Each wheel of a desktop robot has a small gearmotor that must be held up against the underside of a circuit board. One holder per motor, 20,000 a year.

Datum: the gearbox's front face (x = 0, motor toward −x), the motor's centre line (y = 0) and the board's underside (z = 0). In mm:
- Motor: 12 wide, 10 high, 24 long, touching the board
- Gearbox: open between plates at x = −8.2 and −5; keep within 1 of its lower face there, and within y = ±4
- Board: 1.6 thick, with 2.2 holes at (−14.5, ±9.5) for 2 × 8 tapping screws from above, and 1.5 holes at (−2.9, ±6.95) to set the position
- Wheel: starts at x = 1
- Floor: 22 below the board
- Loads: 30 N along the shaft, 0.1 N·m about it, 48 N up at x = 6.5
- Indoor use

The motor has flat sides, so a U-shaped channel holds it square and takes the 0.1 N·m. At 20,000 a year it is moulded, in ABS. The walls are 1.5 mm and the channel is 12.2 mm wide at its floor.

The channel's floor is 10 mm below the board, but the saddle's rim stops 0.2 mm short of it. Tightening therefore squeezes the motor. The wheel's load pulls the screws with 48 × 6.5 / 14.5 = 22 N.

Friction alone shouldn't carry 30 N along the shaft. Two ribs rise 1 mm into the gearbox, 0.1 mm from a plate each. At 0.9 × 6 mm a rib sees 30 / 5.4 = 5.6 MPa in shear.

The ears are 7.3 mm tall, and the screws reach 6.2 mm into 1.6 mm pilot holes. Two 1.4 mm pegs find the board's holes before the screws go in. Both open ends lean 3°, so core and cavity shut there without rubbing.

The part in build123d (millimetres):

```python
"""Motor saddle."""

import math
from build123d import *

MOTOR_W, MOTOR_H = 12, 10  # N20 section
M2_CLEAR = 2.2
M2_CORE = 1.6
DRAFT, DEEP_DRAFT = 1, 0.7
SHUT_OFF_DRAFT = 3  # on the edges where a mould's core shuts on its cavity
MOTOR_X = 28.5
GEARBOX_L = 9
PLATE_T = 0.8
MID_PLATE_Z = -5
SADDLE_FROM, SADDLE_TO, SADDLE_WALL, SADDLE_PLAY = -18, -1.5, 1.5, 0.1
SADDLE_GAP = 0.2  # the saddle stands off the deck, so that its screws squeeze the motor
SADDLE_SCREW_X = 14
SADDLE_SCREW_Y = 9.5
EAR_W = 4.8
EAR_T = 7.5
SADDLE_PEG_X = 25.6
SADDLE_PEG_Y = 6.95
SADDLE_PEG_D = 1.4
SADDLE_PEG_H = 1.2
RIB_W, RIB_L, RIB_H, CHANNEL_R = 0.9, 6, 1, 0.6
UP, DOWN = (Align.CENTER, Align.CENTER, Align.MIN), (Align.CENTER, Align.CENTER, Align.MAX)


def saddle_span():
    """The room between the saddle's two open ends, which lean in toward its floor."""
    with BuildPart() as span:
        with BuildSketch(Plane.XZ):
            depth = MOTOR_H + SADDLE_WALL
            inset = (depth - SADDLE_GAP) * math.tan(math.radians(SHUT_OFF_DRAFT))
            Polygon((SADDLE_FROM + inset, -depth), (SADDLE_TO - inset, -depth), (SADDLE_TO, -SADDLE_GAP), (SADDLE_FROM, -SADDLE_GAP), align=None)
        extrude(amount=MOTOR_W, both=True)
    return span.part


def saddle_channel():
    """The room for the motor, running past both ends of the saddle."""
    with BuildPart() as channel:
        with BuildSketch(Plane.YZ.offset(SADDLE_FROM - 1)) as section:
            foot = MOTOR_W / 2 + SADDLE_PLAY
            mouth = foot + MOTOR_H * math.tan(math.radians(DEEP_DRAFT))
            Polygon((-foot, -MOTOR_H), (foot, -MOTOR_H), (mouth, 0), (-mouth, 0), align=None)
            fillet([v for v in section.vertices() if v.Y < -1], CHANNEL_R)
        extrude(amount=SADDLE_TO - SADDLE_FROM + 2)
    return channel.part


ear_x = SADDLE_SCREW_X - MOTOR_X
screws = [(ear_x, y) for y in (-SADDLE_SCREW_Y, SADDLE_SCREW_Y)]
span, channel = saddle_span(), saddle_channel()
with BuildPart() as saddle:
    with BuildSketch(Plane.XY.offset(-SADDLE_GAP)):
        with Locations(((SADDLE_FROM + SADDLE_TO) / 2, 0)):
            Rectangle(SADDLE_TO - SADDLE_FROM, MOTOR_W + 2 * (SADDLE_WALL + 2 * SADDLE_PLAY))
    extrude(amount=SADDLE_GAP - MOTOR_H - SADDLE_WALL, taper=DEEP_DRAFT)
    fillet(saddle.faces().sort_by(Axis.Z)[0].edges().filter_by(Axis.X), SADDLE_WALL)
    add(span, mode=Mode.INTERSECT)
    with BuildSketch(Plane.XY.offset(-SADDLE_GAP)):
        with Locations((ear_x, 0)):
            SlotCenterToCenter(2 * SADDLE_SCREW_Y, EAR_W, rotation=90)
    extrude(amount=SADDLE_GAP - EAR_T, taper=DRAFT)
    add(channel, mode=Mode.SUBTRACT)
    with BuildSketch(Plane.XY.offset(-MOTOR_H)):  # ribs between the gearbox's plates
        with Locations((PLATE_T - GEARBOX_L + SADDLE_PLAY + RIB_W / 2, 0), (MID_PLATE_Z - SADDLE_PLAY - RIB_W / 2, 0)):
            Rectangle(RIB_W, RIB_L)
    extrude(amount=RIB_H, taper=5)
    with Locations(*[(x, y, -SADDLE_GAP) for x, y in screws]):  # pilot holes for the tapping screws
        Cylinder(M2_CORE / 2, EAR_T, align=DOWN, mode=Mode.SUBTRACT)
        Cone(M2_CORE / 2, M2_CLEAR / 2, 0.4, align=DOWN, mode=Mode.SUBTRACT)
    with Locations(*[(SADDLE_PEG_X - MOTOR_X, y, -SADDLE_GAP) for y in (-SADDLE_PEG_Y, SADDLE_PEG_Y)]):  # pegs that find their holes in the deck
        Cylinder(SADDLE_PEG_D / 2, SADDLE_PEG_H - 0.3, align=UP)
        with Locations((0, 0, SADDLE_PEG_H - 0.3)):
            Cone(SADDLE_PEG_D / 2, SADDLE_PEG_D / 2 - 0.2, 0.3, align=UP)

result = saddle.part
```
